In a tube furnace, each heating zone needs insulation between its heater former, 300 mm outside diameter, and a steel shell of 417 mm bore. This piece fills the middle 50 mm of the zone's height, between two other insulating layers, and the layers above rest on it. A thermocouple passes radially through it at mid-height: a 6 mm ceramic sheath, held in a 10 mm steel tube that reaches in from the shell to a radius of 198 mm. The thermocouple is fixed to the shell, while the stack may settle by 1 mm in use. The former's bore reaches 1,280 °C and the shell should stay near 120 °C. The zone is built on the bench and then slid sideways into the half-open shell. Yearly need: 240.

Ceramic fibre board stands the heat, insulates well and is light. A 50 mm board gives the whole height in one layer, so only the round contours and one hole have to be cut, on the mill and without a mould.

The bore is 300.2, which leaves 0.1 mm all round the former for cement. The outside is 416, about 0.5 mm a side inside the shell, so the finished zone slides in without scraping and little air can rise past it.

The thermocouple's port is 13 mm, drilled radially at 25 mm height. Round the 10 mm holding tube that leaves 1.5 mm on every side, so the stack can settle its 1 mm without bending the brittle sheath. A hole under 12 mm would bear on the holding tube; a wider one would only leak heat.

The part in CadQuery (millimetres):

```python
"""Couple insulator."""

import cadquery as cq

CAN_R = 210
FIBRE_T = 50
FORMER_R = (86, 150)
FIBRE_R = 208
CEMENT_GAP = 0.1
COUPLE_PORT = 13

thickness = FIBRE_T
port = COUPLE_PORT
z = FIBRE_T / 2

layer = (
    cq.Workplane("XY")
    .circle(FIBRE_R)
    .circle(FORMER_R[1] + CEMENT_GAP)
    .extrude(thickness)
    .cut(cq.Workplane("YZ", origin=(0, 0, z)).circle(port / 2).extrude(CAN_R))
)

result = layer
```
